This is the rear half of a figure's left hand, a C-shaped grip. It also joins the hand to the forearm. The datum is the centre of the C in the seam, with x to the right, y toward the arm and z forward.

- Front half: the same C, of outer radius 11 mm and inner radius 7.7 mm. Its palm is flat at y 4.6 and y 11. It brings a 2 mm pin, 3.5 mm long, at (-1, 7.8), and a 1.2 mm locating pin, 2 mm long, at (-4.0, -8.5).
- Forearm: ends at y 11.06 where x is negative, and on an 11.06 mm radius round the datum where x is positive. It reaches 16 mm behind the seam, where the hand should be flush. It is hollow, 12 mm wide about a line leaning 9° toward -x.
- A 2 mm forearm pin crosses that line at (-0.9, 18.1), slanted 24° along it. There is a 2.1 mm gap for this part just behind the seam.
- The figure may be lifted by the hand, 2 N.
- White throughout. 10,000 a year.

White ABS, moulded and parted at the seam, gives a colour that cannot rub off. The half is 16 mm deep to finish flush with the forearm.

A 6.4 mm solid palm would sink, so it is hollowed to about 1.5 mm walls, leaving a 4.2 mm boss for the main pin. Four crush ribs in that hole grip the pin. The finger is only 3.3 mm thick and stays solid. Its small hole merely locates, because a 1.2 mm pin is too slender to press.

A tang, 8 mm wide and 2 mm thick, reaches into the forearm at the 9° lean. Its hole is a slot of 3.2 by 2.1 mm, which lets the slanted pin through. Beside the slot 5.9 × 2 = 11.8 mm² remain, so 2 N straight along the tang is only 0.2 N/mm². Pulled forward or backward at the middle of the C, 2 N bends the tang with at most 2 × 18 = 36 N mm. The section beside the slot, 5.9 × 2² / 6 = 3.9 mm³, then bears 9 N/mm², well under the 40 or so at which ABS yields. A slanted facet takes off the palm's rear corner, blended at 2 mm.

The model, in CadQuery:

```python
"""Left hand back."""

import math
import cadquery as cq

WALL = 1.5
THIN = 1.2
DRAFT = 1
RIB_DRAFT = 0.6
LEAD_IN = 0.3
CRUSH = 0.2  # a pin is so much larger than the circle inside its socket's crush ribs: twice a moulding's tolerance
SNUG = 0.06  # a side, round what is trapped between two shells
PLAY = 0.2
PIN = 2
BOSS = 4.2
GRIP = 2.8  # the straight part of a long pin or seat; the rest has draft
BEND = 24
HAND_R, FINGER, PALM, MOUTH, HAND_TURN = 11, 3.3, 4.6, 36, 9
HAND_BACK, HAND_EDGE = -16, 0.9
HAND_X = -1.9
THUMB_FACET, THUMB_LEVEL, THUMB_BLEND = (1, 0.9, 0.45), 0.5, 2  # the way into the palm from the rounded facet on its back corner
PALM_PIN, FINGER_PIN, FINGER_PIN_AT = (-1, 7.8), 1.2, 245
TANG_WIDE, TANG_THICK, TANG_HOLE = 8, 2, 18


def rise(run, angle=DRAFT):
    return abs(run) * math.tan(math.radians(angle))


def polar(radius, angle):
    return radius * math.cos(math.radians(angle)), radius * math.sin(math.radians(angle))


def rounded(wire, *corners):
    """A sketch inside a wire, with its corners (x, y, radius) made round."""
    sketch = cq.Sketch().face(wire)
    for x, y, radius in corners:
        sketch = sketch.vertices(cq.selectors.NearestToPointSelector((x, y, 0))).fillet(radius).reset()
    return sketch


def outline(*corners):
    """A sketch through corners (x, y), or (x, y, radius) where they are round."""
    wire = cq.Workplane("XY").polyline([corner[:2] for corner in corners]).close().val()
    return rounded(wire, *[corner for corner in corners if len(corner) == 3])


def pull(sketch, end):
    """Extrudes a sketch from the level 0, where it has its full size, to the level end, with draft."""
    return cq.Workplane("XY").placeSketch(sketch).extrude(end, taper=DRAFT)


def turned(*profile):
    """A solid turned about Z from the corners (radius, level)."""
    return cq.Workplane("XZ").polyline(profile).close().revolve(360, (0, 0, 0), (0, 1, 0))


def boss(diameter, top, root):
    return turned((0, top), (diameter / 2, top), (diameter / 2 + rise(top - root, RIB_DRAFT), root), (0, root))


def ribbed(size, inset=0):
    """A faceted hole that clears its pin, with a crush rib on every other facet. Only the ribs yield, so the boss doesn't crack."""
    ribs = 4
    flat = (size + PLAY) / 2 - inset
    high = (PLAY + CRUSH) / 2 + inset * (math.sqrt(2) - 1)
    corner = rise(flat, 90 / ribs)
    facet = [(flat, -corner), (flat, -high), (flat - high, 0), (flat, high), (flat, corner)]
    points = []
    for k in range(ribs):
        c, s = polar(1, 360 * k / ribs)
        points += [(x * c - y * s, x * s + y * c) for x, y in facet]
    return points


def ribbed_seat(floor, size=PIN):
    """A seat from the level 0 down to its floor."""
    r = size / 2
    straight = cq.Workplane("XY").polyline(ribbed(size)).close().extrude(-GRIP)
    drafted = (
        cq.Workplane("XY", origin=(0, 0, -GRIP))
        .polyline(ribbed(size))
        .close()
        .workplane(offset=floor + GRIP)
        .polyline(ribbed(size, rise(floor + GRIP, RIB_DRAFT)))
        .close()
        .loft(ruled=True)
    )
    lead_in = turned((0, 0), (r + 0.15, 0), (r - 0.15, -LEAD_IN), (0, -LEAD_IN))
    return straight.union(drafted).union(lead_in)


def hand_outline():
    inside = HAND_R - FINGER
    corner = (math.sqrt(inside**2 - PALM**2), PALM)
    tip, heel = polar(HAND_R, 180 + MOUTH), polar(inside, 180 + MOUTH)
    wire = (
        cq.Workplane("XY")
        .moveTo(0, HAND_R)
        .lineTo(-HAND_R, HAND_R)
        .lineTo(-HAND_R, PALM)
        .lineTo(*corner)
        .threePointArc((0, -inside), heel)
        .lineTo(*tip)
        .threePointArc((HAND_R, 0), (0, HAND_R))
        .close()
        .val()
    )
    return rounded(wire, (-HAND_R, HAND_R, 2.5), (-HAND_R, PALM, 1.5), (*corner, 2), (*tip, 1.3), (*heel, 1.3))


def thumb_side(inset=0):
    """All that lies outside the thumb's facet, or outside a plane so far behind it."""
    plane = cq.Plane((-HAND_R, PALM, THUMB_LEVEL), (THUMB_FACET[1], -THUMB_FACET[0], 0), THUMB_FACET)
    return cq.Workplane(plane).workplane(offset=inset).rect(100, 100).extrude(-100)


def hand_form():
    corner = (
        cq.Workplane("XY", origin=(-HAND_R, HAND_R, HAND_BACK / 2))
        .box(2 * HAND_R, 2 * HAND_R, -2 * HAND_BACK)
        .intersect(thumb_side())
    )
    return (
        pull(hand_outline(), HAND_BACK)
        .cut(corner)
        .faces(cq.selectors.ParallelDirSelector(cq.Vector(*THUMB_FACET)))
        .edges("not <Z")
        .fillet(THUMB_BLEND)
        .faces("<Z")
        .edges()
        .fillet(HAND_EDGE)
    )


floor, edge = HAND_BACK + WALL, HAND_R - WALL
finger = polar(HAND_R - FINGER / 2, FINGER_PIN_AT)
palm = (
    pull(outline((-edge, PALM + WALL, 0.8), (6, PALM + WALL, 0.5), (6, 7.4, 0.5), (2, edge, 2), (-edge, edge, 1)), floor)
    .cut(boss(BOSS, 0, floor).translate((*PALM_PIN, 0)))
    .cut(thumb_side(THIN))
)

# the finger's pin is too slender to be pressed, and only locates
finger_seat = (
    cq.Workplane("XY")
    .pushPoints([finger])
    .polygon(8, (FINGER_PIN + 2 * SNUG) / math.cos(math.pi / 8))
    .extrude(-(2 + LEAD_IN))
)

# the forearm's pin crosses the tang at a slant
half, slant = TANG_WIDE / 2, PIN / math.cos(math.radians(BEND)) + rise(TANG_THICK, BEND)
tang_hole = (
    cq.Workplane("XY")
    .pushPoints([(0, TANG_HOLE)])
    .slot2D(slant + 2 * SNUG, PIN + 2 * SNUG, 90)
    .extrude(-TANG_THICK)
)
tang = (
    cq.Workplane("XY")
    .placeSketch(
        outline(
            (-half, HAND_R - 0.9),
            (half - 2, HAND_R - 3.4 + 1.2),
            (half, HAND_R - 3.4),
            (half, TANG_HOLE + 3.5, 2),
            (-half, TANG_HOLE + 3.5, 2),
        )
    )
    .extrude(-TANG_THICK)
    .cut(tang_hole)
    .translate((-HAND_X, 0, 0))
    .rotate((0, 0, 0), (0, 0, 1), HAND_TURN)
)

result = (
    hand_form()
    .cut(palm)
    .cut(ribbed_seat(floor).translate((*PALM_PIN, 0)))
    .cut(finger_seat)
    .union(tang)
)
```
